Between the moulded handle and the toggle of a 400 A breaker sits a lever that swings 46° and stretches two main springs; 60,000 a year, 5,000 operations each. From its pivot, along the grip line: 5 mm studs carry it at the pivot, the handle seats at 46 mm and is pulled down there by a central M3 screw, and the springs, of 2.4 mm wire, hook on at 46 mm, 9.8 mm either side of centre and 3 mm toward the line end, pulling up to 270 N each. A 5 mm reset pin crosses at 32.5 mm radius, 28.5° toward the load end, and in the on position a 6.35 mm spacer 28.7 mm out and 13.4 mm toward the line end stops the swing. The sides must run between links 32.3 mm apart outside, which they keep on their pin, and frames 36 mm apart; the hand may push 150 N at 85 mm.

A U bent from 1.52 mm strip fits the 1.84 mm between link and frame on each side. Its legs, 32.6 mm apart inside, pass 0.14 mm from the links and so keep them on a pin without heads.

Each spring hooks round a bar 3.6 mm wide, left between a 4.4 mm hole and a notch open to the edge, so the half hook can be slipped in by hand. At the hooks 12.4 mm of the bridge's width remains. If the corners gave no help, the bending stress would be 270 × 7.3 / 4.8 mm³ = 410 MPa. I therefore use 16MnCr5, case hardened, which also resists wear at the hooks and the 5.1 mm pivot bores.

A hand load of 150 N levers the handle about the bridge's edge and pulls the screw with 150 × 39 / 10.2 = 570 N. The strip alone holds three turns of M3 thread, so a drawn collar lengthens it to 2.7 mm, over five turns. The legs' straight edge toward the line end, 10.24 mm from the grip line, meets the spacer and is the on stop.

The model, in CadQuery:

```python
"""Handle arm. Each main spring hooks round the bar between a hole and a notch; the legs keep the lower links on."""

import cadquery as cq
from math import cos, radians, sin


def step(point, length, angle):
    """The point that lies so far away, at an angle."""
    return point[0] + length * cos(radians(angle)), point[1] + length * sin(radians(angle))


THIN = 1.52
EYE = 5.1
ARM_HALF = 16.3
ARM_TOP = 46
ARM_BEND_R = 2.3
ARM_COLLAR = 1.2
BRIDGE = (-12, 10.24)  # switched on, each leg's edge lies on a 6.35 mm spacer
HOOK_AT, HOOK_HOLE, HOOK_BAR, NOTCH_R, RESET_R, RESET_LAG = 3, 4.4, 3.6, 1, 32.5, 28.5
SPRING_X = 9.8


def channel(thickness, radius, half, legs):
    """A U with the outside of its back on z = ARM_TOP and its legs toward -z."""
    base = cq.Workplane("XY", origin=(0, 0, ARM_TOP - legs))
    outside = (
        base.box(2 * (half + thickness), 60, legs, centered=(True, True, False))
        .edges("|Y and >Z")
        .fillet(radius + thickness)
    )
    inside = (
        base.box(2 * half, 60, legs - thickness, centered=(True, True, False))
        .edges("|Y and >Z")
        .fillet(radius)
    )
    return outside.cut(inside)


ARM_LEG = [(BRIDGE[1], -4, 3), (-15, -6, 5), (-21.5, 31.5, 5), (BRIDGE[0], 37, 2)]
ARM_HOLES = [(0, 0), step((0, 0), RESET_R, 90 + RESET_LAG)]
HOOK_EYE, HOOK_NOTCH = HOOK_AT - (HOOK_BAR + HOOK_HOLE) / 2, HOOK_AT + HOOK_BAR / 2

# side view of the legs
side = cq.Workplane("YZ", origin=(-20, 0, 0))
leg = (
    side.polyline([c[:2] for c in ARM_LEG] + [(y, ARM_TOP) for y in BRIDGE])
    .close()
    .extrude(40)
)
for y, z, radius in ARM_LEG:
    leg = leg.edges("|X").edges(cq.selectors.NearestToPointSelector((0, y, z))).fillet(radius)
leg = leg.cut(side.pushPoints(ARM_HOLES).circle(EYE / 2).extrude(40))

arm = channel(THIN, ARM_BEND_R, ARM_HALF, 60).intersect(leg)

# collar in the bridge
top = cq.Workplane("XY", origin=(0, 0, ARM_TOP))
arm = arm.union(top.circle((3 + THIN) / 2).extrude(-(THIN + ARM_COLLAR)))
arm = arm.cut(top.circle(3 / 2).extrude(-(THIN + ARM_COLLAR)))

# holes and notches for the spring hooks
eyes = (
    top.pushPoints([(-SPRING_X, HOOK_EYE), (SPRING_X, HOOK_EYE)])
    .circle(HOOK_HOLE / 2)
    .extrude(-THIN)
)
notches = (
    cq.Workplane("XY", origin=(0, HOOK_NOTCH + BRIDGE[1] / 2, ARM_TOP - THIN))
    .pushPoints([(-SPRING_X, 0), (SPRING_X, 0)])
    .box(HOOK_HOLE, BRIDGE[1], THIN, centered=(True, True, False))
    .edges("|Z")
    .fillet(NOTCH_R)
)

result = arm.cut(eyes).cut(notches)
```
